A survey boat's arched ASA deck has a central opening, and each end of it needs an upright wall that carries a payload ledge and closes the recesses of two solar panels; eight are needed a year. Measured from the centre line and the keel, the deck's outer surface beside it lies at 668 mm in the middle, 614 mm at 243 mm out and 414 mm at 727 mm out; the ledge is 486 mm wide with its top at 592 mm, and each panel well's flange rests on a bed that falls at 23.5° from 587 mm high at 243 mm out, with 10 mm square cleats under it, to side clamps whose inner faces lie 713 mm out. Up to 84 N hangs on the ledge at this wall for months, in sun and rain, and the deck skin may share it.

The wall is a flat profile with one curved edge, so I rout it from 4 mm ASA plate; a laser would melt the edges and give off hydrogen cyanide. A 2 mm cutter leaves 1 mm radii in the inner corners, so the ledge's upper corners and the clamps' inner top edges are eased by 1 mm where they meet the wall. ASA stands the sun and bonds to the deck with the same adhesive.

The top is a spline through the deck's heights. Below, a notch 486.8 mm wide takes the ledge with 0.4 mm for glue on each side. The arms beside it follow the 23.5° bed and reach 10.9 mm below it, measured upright, so that the cleats end flush. The feet step up to stand on the side clamps.

The notch leaves only 22 mm of depth at its corners. As a lone beam, the wall would see 42 N × 477 mm = 20 N m there, or 62 MPa in a 4 × 22 mm section. That is too much for ASA. The wall must therefore work with the deck skin bonded to its outer face along the top and the ledge bonded into the notch. Those corners need a lasting load test.

The part in FreeCAD (millimetres):

```python
"""Coaming. End wall of pool and rebates; it crosses the boat flush with the deck, and stands on the sheer clamps. Drawn lying flat: x runs across the boat from the centre line, y up from the keel."""

import math
import FreeCAD as App
import Part
from FreeCAD import Vector

LENGTH, BEAM = 1500, 1500
WELL_WALL = 3.7
PLATE = 4
BOND, SEAM = 0.1, 0.18  # glue lines; the wider on a moulding's trimmed edges and free side
SHEER = 368  # where the deck meets the legs
CROWN_MID, CROWN_END = 695, 550  # height of the deck on the centre line
EDGE_MID, EDGE_END = 405, 392  # and along its sides
BLUNT_ACROSS, BLUNT_ALONG = 0.2, 0.6  # how round the crown is
ARCH_Y, ARCH_Z = 708, 520  # springing and top of the tunnel's mouth
ARCH_R = (ARCH_Y ** 2 + (ARCH_Z - SHEER) ** 2) / (2 * (ARCH_Z - SHEER))
RECESS_X = 275
LEDGE_Z = 592
LEDGE_PLAY = 0.4  # on each side of the ledge in a coaming's notch; the glue fills it
PANEL_W = 510
PANEL_H = 25
PANEL_SLOPE = 23.5
PANEL_Y, PANEL_Z = 724, 414  # the panel's lower top edge
REBATE_Y, GASKET_GAP = (243, 727), 4
CLAMP_Y = 713
CLEAT = 10


def tan(degrees):
    return math.tan(math.radians(degrees))


def arch(u, blunt):
    """1 on the crown (u = 0) and 0 at the edge (u = 1): straight flanks under a round top."""
    return (math.hypot(1, blunt) - math.hypot(u, blunt)) / (math.hypot(1, blunt) - blunt)


def camber(x, v):
    """The cross-section: flat flanks for the panels amidships, running out into a circular arc at the ends."""
    end = (math.sqrt(ARCH_R ** 2 - (v * ARCH_Y) ** 2) - ARCH_R) / (ARCH_Z - SHEER) + 1
    share = (2 * x / LENGTH) ** 2
    return (1 - share) * arch(v, BLUNT_ACROSS) + share * end


def deck_z(x, y):
    crown = CROWN_END + (CROWN_MID - CROWN_END) * arch(2 * x / LENGTH, BLUNT_ALONG)
    edge = EDGE_MID + (EDGE_END - EDGE_MID) * (2 * x / LENGTH) ** 2
    return edge + (crown - edge) * camber(x, 2 * y / BEAM)


def spaced(first, last, count):
    return [first + (last - first) * k / (count - 1) for k in range(count)]


def panel_seat(side):
    """The middle of a panel's underside; y runs down the slope. side: 1 starboard, -1 port."""
    turn = App.Placement(Vector(0, 0, 0), App.Rotation(Vector(0, 0, 1), 90 - 90 * side))
    slope = App.Placement(Vector(0, PANEL_Y, PANEL_Z), App.Rotation(Vector(1, 0, 0), -PANEL_SLOPE))
    return turn * slope * App.Placement(Vector(0, -PANEL_W / 2, -PANEL_H), App.Rotation())


def seat_z(y):
    """Height of the flange on which the starboard panel's gasket lies."""
    middle = panel_seat(1).multVec(Vector(0, 0, -GASKET_GAP))
    return middle.z - (y - middle.y) * tan(PANEL_SLOPE)


def bed_z(y):
    """Height of the bed on which that flange is bonded."""
    return seat_z(y) - (WELL_WALL + SEAM) / math.cos(math.radians(PANEL_SLOPE))


head, foot = REBATE_Y[0] + LEDGE_PLAY, REBATE_Y[1]
notch, deep = CLAMP_Y - 0.5, CLEAT / math.cos(math.radians(PANEL_SLOPE))
under = [(foot, bed_z(foot) + BOND), (notch, bed_z(notch) + BOND), (notch, bed_z(notch) - deep), (head, bed_z(head) - deep), (head, LEDGE_Z)]

crest = [Vector(y, deck_z(RECESS_X + PLATE, y), 0) for y in spaced(-foot, foot, 45)]
top = Part.BSplineCurve()
top.interpolate(crest)
starboard = [Vector(y, z, 0) for y, z in under]
port = [Vector(-y, z, 0) for y, z in reversed(under)]
outline = Part.makePolygon([crest[-1], *starboard, *port, crest[0]])
coaming = Part.Face(Part.Wire([top.toShape(), *outline.Edges])).extrude(Vector(0, 0, PLATE))

result = coaming
Part.show(result)
```
